- The moving beam of a press brake: two cylinders press it down with 402 kN each on a punch line 2500 mm long. It falls under its own weight; stroke 120.
- Places are (x, z) from the middle of its lower edge.
- Rods: 100 mm round seats at (±1072.5, 285). An M24 stud hangs from each and needs a nut. A sheet cover in front, on M5 at z 125, ±50 from the rod's axis, keeps fingers out of the nut's opening.
- At the top of the stroke it passes between the cylinders above z 305: their glands are 1935 apart and, from z 335, their barrels 1925.
- Twelve punch holders, 150 wide, 208 apart, bear on the lower edge. Their tongues reach 37 up in front, 7 ahead of the bend line, with M10 at z 20, ±45 from each middle.
- Behind: levelling brackets at (±740, 640), 34 kN, M16 at ±70/±54 and 16 mm dowels at ±70; guide pads at x ±965 to ±1095, z 88 to 281; switch posts, M8 at (-1141, 12/48).
- Wedges can correct 0.46 mm of bow; the bed uses 0.2.
- 300 a year.

Bow at the punch line spoils the angle, so the ram is a deep plate: 50 mm thick and 1075 high. At 800 kN it bends 5 × 320 × 2145⁴ / (384 × 210 000 × 5.2×10⁹) = 0.08 mm, and about 0.13 with shear. The ears, only 285 deep over the last 137.5 mm to each rod, add about 0.05. With the bed's 0.2 that makes 0.38, which stays within the wedges' 0.46.

- **Ears:** the lower 285 mm run the full 2500, out under the rods. Above them the plate is 1870 wide and clears each barrel by 27.5.
- **Roots of the ears:** radius 80, which ends 7.5 mm short of the rod seat. At the top of the stroke it clears the cylinder's gland by only 3.5 mm, so there is no room for a larger one. The peak there is an estimated 200 N/mm², still to be tested, hence S355.
- **Windows:** 76 x 70 mm, for the stud nuts. The 125 mm of metal above carries the rod.
- **Front rebate:** 18 deep and 40 high, for the holders' tongues.

It is flame-cut and stress-relieved. The portal then mills tool edge, rod seats and roots from one zero, so that the punch line lies parallel to the seats.

CAD program (CadQuery, mm):

```python
"""Ram. Its origin is the middle of its lower edge."""

import math
import cadquery as cq

SIDES = (-1, 1)  # right, left
TIGHT = 0.02
PLATE_BREAK = 0.5
LENGTH = 2500
INNER_X, SIDE_T = 1050, 45
OUTER_X, SIDE_X = INNER_X + SIDE_T, INNER_X + SIDE_T / 2
LIFT_D = 60
RAM_T, RAM_LOW, RAM_EAR, RAM_TOP, RAM_HALF, RAM_CHAMFER = 50, 1100, 1385, 2175, 935, 175
EAR_R = 80
RAM_LIFT = (610, 2105)
WINDOW_TOP, WINDOW_W, WINDOW_H, WINDOW_HOLES = 1260, 76, 70, [(-50, 0), (50, 0)]  # opening for the nut of the rod stud
ARM_X = 740
PIN_Z = 1520
LINK_L = 220
BRACKET_HOLES, BRACKET_DOWELS = ([(x, z) for x in (-70, 70) for z in zs] for zs in ((-54, 54), (0,)))
DOWEL_D, DOWEL_L = 16, 40  # they take the link's force into the ram
HOLDERS = 12
HOLDER_PITCH = 208
TANG_BACK = 7
REBATE_H = 40
HOLDER_SCREW_X = 45
HOLDER_XS = [(k - (HOLDERS - 1) / 2) * HOLDER_PITCH for k in range(HOLDERS)]
LEVER_OUT = 26
DOG_X = -OUTER_X - LEVER_OUT
DOG_POST_ZS = (1112, 1148)
PITCH = {5: 0.8, 8: 1.25, 10: 1.5, 16: 2}
CLEAR = {24: 26}


def shifted(places, u, v):
    return [(a + u, b + v) for a, b in places]


def bore(d, face, depth, places):
    """Round tools along y. depth has the sign of the way in."""
    return cq.Workplane("XZ", origin=(0, face, 0)).pushPoints(places).circle(d / 2).extrude(-depth)


def tapped(d, face, depth, places):
    """Blind threads; the core hole runs three pitches on. depth has the sign of the way in."""
    core = bore(round(d - PITCH[d], 1), face, depth + math.copysign(3 * PITCH[d], depth), places)
    return bore(d, face, depth, places).union(core)


ear, top, half, window = RAM_EAR - RAM_LOW, RAM_TOP - RAM_LOW, RAM_T / 2, WINDOW_TOP - RAM_LOW

right = [(LENGTH / 2, 0), (LENGTH / 2, ear), (RAM_HALF, ear), (RAM_HALF, top - RAM_CHAMFER), (RAM_HALF - RAM_CHAMFER, top)]
ram = (
    cq.Workplane("XZ")
    .polyline([*right, *[(-x, z) for x, z in right[::-1]]])
    .close()
    .extrude(half, both=True)
    .edges("|Y")
    .edges(cq.selectors.BoxSelector((-RAM_HALF - 1, -1, ear - 1), (RAM_HALF + 1, 1, ear + 1)))
    .fillet(EAR_R)
)
ram = ram.cut(bore(LIFT_D, -half, RAM_T, [(s * RAM_LIFT[0], RAM_LIFT[1] - RAM_LOW) for s in SIDES]))

opening = (
    cq.Workplane("XY")
    .box(WINDOW_W, RAM_T, WINDOW_H)
    .edges("|Y and >Z").fillet(15)
    .edges("|Y and <Z").fillet(30)
)
for s in SIDES:
    ram = ram.cut(opening.translate((s * SIDE_X, 0, window - WINDOW_H / 2)))

rebate = cq.Workplane("XY", origin=(0, TANG_BACK, 0)).box(LENGTH, half - TANG_BACK, REBATE_H, centered=(True, False, False))
ram = ram.cut(rebate)
ram = ram.faces("<Y or >Y").edges().add(ram.faces("<Z").edges(">Y")).chamfer(PLATE_BREAK)

ram = ram.cut(tapped(10, TANG_BACK, -20, [(x + s * HOLDER_SCREW_X, REBATE_H / 2) for x in HOLDER_XS for s in SIDES]))
for s in SIDES:
    rod_hole = cq.Workplane("XY", origin=(s * SIDE_X, 0, window)).circle(CLEAR[24] / 2).extrude(ear - window)
    ram = (
        ram.cut(tapped(5, half, -11, shifted(WINDOW_HOLES, s * SIDE_X, window - WINDOW_H / 2)))
        .cut(rod_hole)
        .cut(tapped(16, -half, 30, shifted(BRACKET_HOLES, s * ARM_X, PIN_Z + LINK_L - RAM_LOW)))
        .cut(bore(DOWEL_D - TIGHT, -half, DOWEL_L / 2 + 2, shifted(BRACKET_DOWELS, s * ARM_X, PIN_Z + LINK_L - RAM_LOW)))
    )
ram = ram.cut(tapped(8, -half, 18, [(DOG_X - 20, z - RAM_LOW) for z in DOG_POST_ZS]))

result = ram
```
